The trim ring round a toy quadcopter's camera lens has to look like a proper camera and stay out of the picture.

Measure from the lens axis and the head's front face. That face is 18.4 wide and 18.6 high, with a round recess 8.2 across and 0.8 deep. The lens barrel is 6 mm across and stands 1.2 mm proud of the face. The lens sees 120° across.

The head tilts from level to straight down about an axis 10 mm behind the face, and when the craft is parked the floor is 17.1 mm below that axis. The ring may not touch it. It carries no load beyond a finger's touch, lives outdoors, and is needed at 100,000 a year.

Two limits shape this ring: the view and the floor. Five steps fall from a radius of 8.4 mm at the front to the lens, so the ring stays outside the lens's 60° half angle everywhere. The front stands 4.2 mm off the face. Its edge, at a radius of 8.9 mm, is √(14.2² + 8.9²) = 16.8 mm from the tilt axis, so it passes the floor with 0.3 mm to spare. That is tight: a ring 0.5 mm deeper would touch.

It is an ABS moulding drawn along the lens axis: the cavity forms the rings and the core forms the back. A groove behind the steps, up to 1.9 mm deep, takes out the thick part that would sink.

An 8.1 mm spigot, 0.7 mm long, centres the ring in the head's recess. Two flat lands round it take the glue. The 6.4 mm bore clears the barrel by 0.2 mm all round.

The model, in build123d:

```python
"""Lens bezel."""

from functools import cache
from build123d import *

SEAM = 0.05  # bond line
HEAD_FRONT = [(0, 23.6, -10, 11.8, 2.4), (-6, 23, -9.7, 11, 3.4), (-10, 18.4, -9, 9.6, 7)]  # station, width, bottom, top, corner radius
BEZEL_R, BEZEL_FACE_Y, BEZEL_STEPS, BEZEL_BORE_R, BEZEL_SPIGOT_R = 9.3, -14.2, 5, 3.2, 5.4


@cache
def make_lens_bezel():
    """Drawn along z from its seat on the head; the rings step down toward the lens."""
    height, rim = HEAD_FRONT[-1][0] - BEZEL_FACE_Y, BEZEL_R - 0.9
    run, rise, spigot = (rim - BEZEL_BORE_R - 0.6) / BEZEL_STEPS, (height - 0.9) / BEZEL_STEPS, BEZEL_SPIGOT_R - 1.3 - SEAM
    rings = [point for k in range(BEZEL_STEPS) for point in ((rim - k * run, height - k * rise), (rim - k * run - 0.4, height - (k + 1) * rise))]
    with BuildPart() as bezel:
        with BuildSketch(Plane.XZ):
            Polygon((BEZEL_R, 0), (BEZEL_R - 0.1, height - 0.3), (BEZEL_R - 0.4, height), *rings, (BEZEL_BORE_R, 0.9), (BEZEL_BORE_R, -0.7), (spigot, -0.7), (spigot, 0),
                    (spigot + 1.4, 0), (rim - 0.9, 1.9), (rim - 0.4, 1.9), (rim - 0.3, 0), align=None)
        revolve(axis=Axis.Z)
    return bezel.part


result = make_lens_bezel()
```
